A small drone motor needs a shaft that joins its rotor cap and its propeller and runs in two ball bearings. Heights are from the lower bearing's underside.
- Bearings: bore 1.5 mm, inner rings 2.3 mm outside, at 0 to 1.2 and 4.3 to 5.5. The rotor must lift out for cleaning, so the shaft slides through them.
- Below the lower bearing: a shim, 0.3 mm nominal and chosen at assembly to set the end play, then an E-clip 0.3 mm thick for a 1.2 mm groove. End play 0.05 mm. The parked craft's floor is at −6.4.
- Rotor cap: 2.0 mm bore from 6.1 to 7.4, pressed on from above, its underside at 6.1.
- Propeller: hub from 7.4 to 12.6, bore 1.44 mm, pushed on by hand tools while the shaft's lower tip is backed from below, through the hole in the motor's pad, so that the push doesn't go through the bearings.
- 0.6 N upward thrust, 3.6 mN·m peak, 55,000 rpm, with crashes that knock the propeller sideways.
- 8,000 a year.

Crashes try to bend a 1.5 mm shaft, so it is 420 stainless, turned with stock left on, hardened, then ground. Peak torque is no problem: 16 x 3.6 / (π x 1.5³) = 5.4 MPa.

The journal is ground to 1.495 mm to slide through both bearings. Above them a 2.3 mm shoulder, as wide as the inner ring, rests on the upper bearing at 5.5. Its top face at 6.1 is the stop for the cap.

The cap sits on a collar of 2.017 mm, 0.017 mm tight. Because the collar is larger than the 1.5 mm propeller end, the cap passes that end freely before it starts to press. The propeller end stops at 12.0, inside the hub.

The groove is 1.2 mm in diameter and 0.5 mm wide. Its lower edge at −0.65 leaves exactly the shim, the clip and 0.05 mm of play. The tip ends at −1.7.

The part in FreeCAD (millimetres):

```python
"""Motor shaft."""

import FreeCAD as App
import Part
from FreeCAD import Vector

TUBE_TOP = 5.5
CAP_CEILING = 6.1
CAP_TOP = 7.4
SHAFT_D, SHAFT_Z, SHAFT_TOP, COLLAR_D, COLLAR_PRESS = 1.5, -1.7, 12.0, 2.0, 0.017  # the collar is the middle of H7/s6 in the cap
SHOULDER_D = 2.3  # the cap is pressed down onto it, and it rests on the upper inner ring
JOURNAL_D = SHAFT_D - 0.005  # slides through the bearings
SHIM_T = 0.3
END_PLAY = 0.05
CLIP_T = 0.3
GROOVE_D = 1.2
GROOVE_W = 0.5
GROOVE_Z = -SHIM_T - END_PLAY - CLIP_T
LEAD_IN, LEAD_STEP = 0.3, 0.1  # length and radial depth of the lead-ins on the lower tip and the collar


def turned(profile):
    """A face on XZ from the corners (radius, height) of a turned outline."""
    points = [Vector(x, 0, z) for x, z in profile]
    return Part.Face(Part.makePolygon(points + points[:1]))


def make_shaft():
    r, journal, collar, groove = SHAFT_D / 2, JOURNAL_D / 2, (COLLAR_D + COLLAR_PRESS) / 2, GROOVE_D / 2
    outline = turned([
        (0, SHAFT_Z), (journal - LEAD_STEP, SHAFT_Z), (journal, SHAFT_Z + LEAD_IN), (journal, GROOVE_Z), (groove, GROOVE_Z), (groove, GROOVE_Z + GROOVE_W), (journal, GROOVE_Z + GROOVE_W),
        (journal, TUBE_TOP), (SHOULDER_D / 2, TUBE_TOP), (SHOULDER_D / 2, CAP_CEILING), (collar, CAP_CEILING), (collar, CAP_TOP - LEAD_IN), (collar - LEAD_STEP, CAP_TOP),
        (r, CAP_TOP), (r, SHAFT_TOP - 0.3), (r - 0.3, SHAFT_TOP), (0, SHAFT_TOP)])
    return outline.revolve(Vector(0, 0, 0), Vector(0, 0, 1), 360)


result = make_shaft()
Part.show(result)
```
